Fume leaves a laser machine's base through its rear wall and must cross a gap to a hatch in the hood. A rectangular ring bridges the gap. It consists of two equal halves, one turned over, that meet at mid-height. Design one half.

Datum: middle of the ring (x 0, z 0) and the base's wall (y 0), in mm.

- Opening in the wall: x -448 to 452, z -153 to 157. A drawer 896 wide is pulled through it.
- M5 threads in the wall: x ±300, z ±190.
- The hood's skin is 108 from the wall. A flat ring on its inside, 1060 x 406 and 2 thick, frames the hatch. The ring of the duct should reach round it.
- A tube of the hood's frame runs along under the ring, 28 to 108 from the wall, with its top at z -208. It is there before the duct.
- The rear skin is hung after the duct is in place, and must not press on it.
- Flow 1500 m³/h at slight suction, with dust.
- 400 halves a year, no press tools.

The duct carries only air, so 1.5 mm DC01 is enough, laser cut, bent and powder coated. As a half, it is an open U that a press brake can make with three bends; a closed ring would need a welded seam.

The U is 1074 mm wide outside with legs of 206.7 mm, so two halves make 414 mm and leave a joint of 0.6 mm. Inside, that is 1071 x 411 mm, which clears the hatch's frame by 5.5 mm at the sides and 2.5 mm above and below. Outside, the ring stays 1 mm above the tube of the hood's frame, so it cannot be made higher.

It reaches 107 mm from the wall. That laps the frame by 1 mm and stays 1 mm off the skin, so the skin can be hung freely.

A flange 28 mm deep turns inward against the wall, with two 5.5 mm holes for the M5 threads. It ends 22 mm or more outside the wall's opening, clear of drawer and fume. The side walls start 4 mm from the base, which keeps them out of the flange's bend.

CAD program (OpenSCAD, mm):

```openscad
// Duct half, drawn as the upper one. z = 0 is its outer top, 207 above the
// middle of the ring; y = 0 is the base's wall, and the hood lies toward -y.

$fn = 96;
eps = 0.01;

BASE_Y = 725;
DUCT_W = 1074;
DUCT_H = 414;
DUCT_T = 1.5;
DUCT_HOLES = [for (x = [-300, 300]) [x, 0, -17]];
HOOD_Y = 835;
SKIN = 2;
LINING_Y = HOOD_Y - SKIN;

depth = LINING_Y - BASE_Y - 1;
t = DUCT_T;

// Rectangle with its top right corner at the origin, that corner rounded.
module rounded(w, h, r) {
    hull() {
        translate([-r, -r]) circle(r);
        translate([-w, -h]) square([w - r, h]);
        translate([-w, -h]) square([w, h - r]);
    }
}

// Section of a sheet folded once at the origin; inside radius of one thickness.
module folded(w, h, t) {
    difference() {
        rounded(w, h, 2 * t);
        translate([-t, -t]) rounded(w, h, t);
    }
}

module holes(places, d, depth) {
    for (p = places)
        translate(p + [0, eps, 0])
            rotate([90, 0, 0])
                cylinder(d = d, h = depth + 2 * eps);
}

module duct() {
    difference() {
        union() {
            // Top and side walls
            translate([0, -4, 0])
                rotate([90, 0, 0])
                    linear_extrude(depth - 4)
                        for (side = [0, 1])
                            mirror([side, 0])
                                translate([DUCT_W / 2, 0])
                                    folded(DUCT_W / 2 + eps, DUCT_H / 2 - 0.3, t);

            // Top and mounting flange
            translate([-(DUCT_W / 2 - 4), 0, 0])
                rotate([90, 0, 90])
                    linear_extrude(DUCT_W - 8)
                        folded(depth, 28, t);
        }
        holes(DUCT_HOLES, 5.5, t);
    }
}

duct();
```
